- Housing for a vehicle's left headlight. It holds lens and LED board, and covers the edge of the opening.
- Datum: the plane that touches the cover's face at the lamp's middle; x toward the flank, y up, z outward. The cover curves back from it.
- An 8 mm trim lies on the cover, and the housing is glued to it. The trim's opening is the lens outline plus 2.8; toward the flank the trim ends at x = 50 (top) to 54 (bottom).
- Lens: corners (−41, 13), (−44, −23), (44, −5), (42, 13), rounded by 3, 3 thick, front face at z = 10.5, bonded.
- LED board: 76 × 13 × 1.6, corners rounded by 2, under 2 W, centred at y = 2, turned 4° with its outer end up, back at z = −3. Two 2.9 tapping screws, 9.5 long, 67 apart; plug 14 × 10 behind.
- The cover has three 40 mm holes behind the board, at −26, 0 and 26 along it.
- Room: 20 proud of the cover. 40 a year, painted.

The board is turned against the lens, and the rim must follow a curved trim. Printing makes that in one piece without a tool. ASA stands the warmth of a closed LED housing better than PETG and takes paint.

A rim up to 11.5 mm above the datum rests on the trim and hides the gap round the opening. Toward the flank it reaches 3 to 4 mm past the trim's end and hangs free there, over 6 mm thick. Inside it, a cup follows the lens, 2.5 mm outside its edge, and fits the opening with 0.3 mm to spare. The lens drops in with 0.2 mm all round and bonds onto a 1.5 mm ledge.

The board sits almost 9 mm behind the lens, which spreads the light of the separate LEDs. Its pocket has 0.4 mm of play. The passage for its plug is 15 × 11, which leaves 0.5 mm all round, so the plug goes through wherever the board lies in its pocket. At the plug's own 14 × 10, a printed and painted floor wouldn't let it through. The floor behind the board is 9 mm thick, so the screws, which reach 7.9 mm past the board, grip over their whole length in 2.3 mm pilots. The back passes through the cover's three holes with about 4 mm to spare at its corners.

The part in build123d (millimetres):

```python
"""Left bezel."""

import functools
import math
from build123d import *

SIDES = (-1, 1)


def polar(r, angle, centre=(0, 0)):
    return (centre[0] + r * math.cos(math.radians(angle)), centre[1] + r * math.sin(math.radians(angle)))


def grid_of(dx, dy, centre=(0, 0)):
    return [(centre[0] + a * dx / 2, centre[1] + b * dy / 2) for a in SIDES for b in SIDES]


SKIRT_Z = 109
DECK_Z = 333
SHELL_TIP, SHELL_HALF, SHELL_END_R = 545, 347, 490
NOSE_CORNER_R, TAIL_CORNER_R = 130, 115
LEAN = 11
BOND = 0.1  # glue line
MASK_T = 8
LAMP_Z, LAMP_ANGLE = 293, 25.2
LENS_SHAPE = [(-41, 13), (-44, -23), (44, -5), (42, 13)]
LENS_R, LENS_T, LENS_TOP = 3, 3, 10.5
BEZEL_SHAPE = [(-53, 25), (-59, -37), (57, -14), (54, 25)]
BEZEL_R, BEZEL_TOP = 8, 11.5
LAMP_WALL, LAMP_LEDGE, LAMP_FLOOR, LAMP_BACK = 2.5, 1.5, -3, -12
LAMP_CUP = 2
LAMP_BOARD, LAMP_BOARD_SCREWS, LAMP_PLUG = (76, 13), 67, (14, 10)
LAMP_BOARD_UP = 2
LAMP_BOARD_TILT = 4
BOARD_CORNER = 2
TAPPING_PILOT = 2.3


def outline(corners):
    """A polygon from corners (x, y) or (x, y, radius)."""
    area = sum(a[0] * b[1] - a[1] * b[0] for a, b in zip(corners, corners[1:] + corners[:1]))
    with BuildSketch(mode=Mode.PRIVATE) as shape:
        Polygon(*[c[:2] for c in (corners if area > 0 else corners[::-1])], align=None)
        for x, y, r in [c for c in corners if len(c) > 2]:
            fillet(shape.vertices().sort_by_distance((x, y, 0))[0], r)
    return shape.sketch


def rounded(points, r, grow=0.0):
    """A convex outline with round corners, grown all round."""
    with BuildSketch(mode=Mode.PRIVATE) as shape:
        add(outline([(*p, r) for p in points]))
        if grow:
            offset(amount=grow)
    return shape.sketch


def plan(tip, half, end_r, corner_rs, inset=0.0):
    """Edges of a plan with straight flanks, a great arc at each end and round corners."""
    ends = []
    for way, r in zip(SIDES, corner_rs):
        hub = way * (tip - end_r)
        angle = math.degrees(math.asin((half - r) / (end_r - r)))
        start = 90 - 90 * way
        corners = [polar(end_r - r, start + s * angle, (hub, 0)) for s in SIDES]
        ends.append([CenterArc(corners[0], r - inset, start - 90, 90 - angle, mode=Mode.PRIVATE).edge(),
                     CenterArc((hub, 0), end_r - inset, start - angle, 2 * angle, mode=Mode.PRIVATE).edge(),
                     CenterArc(corners[1], r - inset, start + angle, 90 - angle, mode=Mode.PRIVATE).edge()])
    nose, tail = ends
    return [*nose, Edge.make_line(nose[2] @ 1, tail[0] @ 0), *tail, Edge.make_line(tail[2] @ 1, nose[0] @ 0)]


def skirt_inset(z, out=0.0):
    return (z - SKIRT_Z) * math.tan(math.radians(LEAN)) - out / math.cos(math.radians(LEAN))


@functools.cache
def shell_plan(inset):
    with BuildLine():
        return plan(SHELL_TIP, SHELL_HALF, SHELL_END_R, (NOSE_CORNER_R, TAIL_CORNER_R), inset)


@functools.cache
def skirt(out, low=SKIRT_Z - 20, high=DECK_Z + 20):
    """The solid within the leaning skirt, grown by out."""
    return Solid.make_loft([Pos(0, 0, z) * Wire(shell_plan(skirt_inset(z, out))) for z in (low, high)], ruled=True)


def nose_plane(angle, z):
    """The plane that touches the shell's nose, or one of its corners, at an angle round it."""
    centre, r = (SHELL_END_R - SHELL_TIP, 0), SHELL_END_R
    span = math.degrees(math.asin((SHELL_HALF - NOSE_CORNER_R) / (r - NOSE_CORNER_R)))
    if abs(angle - 180) > span:
        centre, r = polar(r - NOSE_CORNER_R, 180 + math.copysign(span, angle - 180), centre), NOSE_CORNER_R
    x, y = polar(r - skirt_inset(z), angle, centre)
    out = Vector(*polar(math.cos(math.radians(LEAN)), angle), math.sin(math.radians(LEAN)))
    return Plane((x, y, z), (*polar(1, angle + 90), 0), out)


def lamp_plane(side=-1):
    return nose_plane(180 - side * LAMP_ANGLE, LAMP_Z)


def lamp_board_seat(side):
    return Location((0, LAMP_BOARD_UP, LAMP_FLOOR), (0, 0, -side * LAMP_BOARD_TILT))


@functools.cache
def make_left_bezel():
    """Headlight housing, built on the lamp's plane."""
    local, seat = lamp_plane().location.inverse(), Plane(lamp_board_seat(-1))
    board = [grid_of(*LAMP_BOARD)[k] for k in (0, 2, 3, 1)]
    with BuildPart() as bezel:
        extrude(rounded(BEZEL_SHAPE, BEZEL_R), amount=BEZEL_TOP, dir=(0, 0, 1))
        fillet(bezel.edges().group_by(Axis.Z)[-1], 2)
        add(local * skirt(MASK_T + BOND), mode=Mode.SUBTRACT)
        with BuildPart():  # the cup that sinks into the trim's opening
            extrude(Plane.XY.offset(-5) * rounded(LENS_SHAPE, LENS_R, LAMP_WALL), amount=LENS_TOP + 5, dir=(0, 0, 1))
            add(local * skirt(3 * BOND), mode=Mode.SUBTRACT)
        extrude(seat.offset(LAMP_BACK - LAMP_FLOOR) * rounded(board, BOARD_CORNER, 0.4 + LAMP_WALL), amount=LAMP_CUP - LAMP_BACK, dir=(0, 0, 1))
        extrude(Plane.XY.offset(LENS_TOP - LENS_T) * rounded(LENS_SHAPE, LENS_R, 0.2), amount=10, dir=(0, 0, 1), mode=Mode.SUBTRACT)
        extrude(Plane.XY.offset(LAMP_CUP) * rounded(LENS_SHAPE, LENS_R, -LAMP_LEDGE), amount=20, dir=(0, 0, 1), mode=Mode.SUBTRACT)
        extrude(seat * rounded(board, BOARD_CORNER, 0.4), amount=20, dir=(0, 0, 1), mode=Mode.SUBTRACT)
        with Locations(lamp_board_seat(-1)):
            Box(LAMP_PLUG[0] + 1, LAMP_PLUG[1] + 1, 30, mode=Mode.SUBTRACT)  # the plug passes with 0.5 all round
            with GridLocations(LAMP_BOARD_SCREWS, 0, 2, 1):
                Cylinder(TAPPING_PILOT / 2, 30, mode=Mode.SUBTRACT)
    return bezel.part


result = make_left_bezel()
```
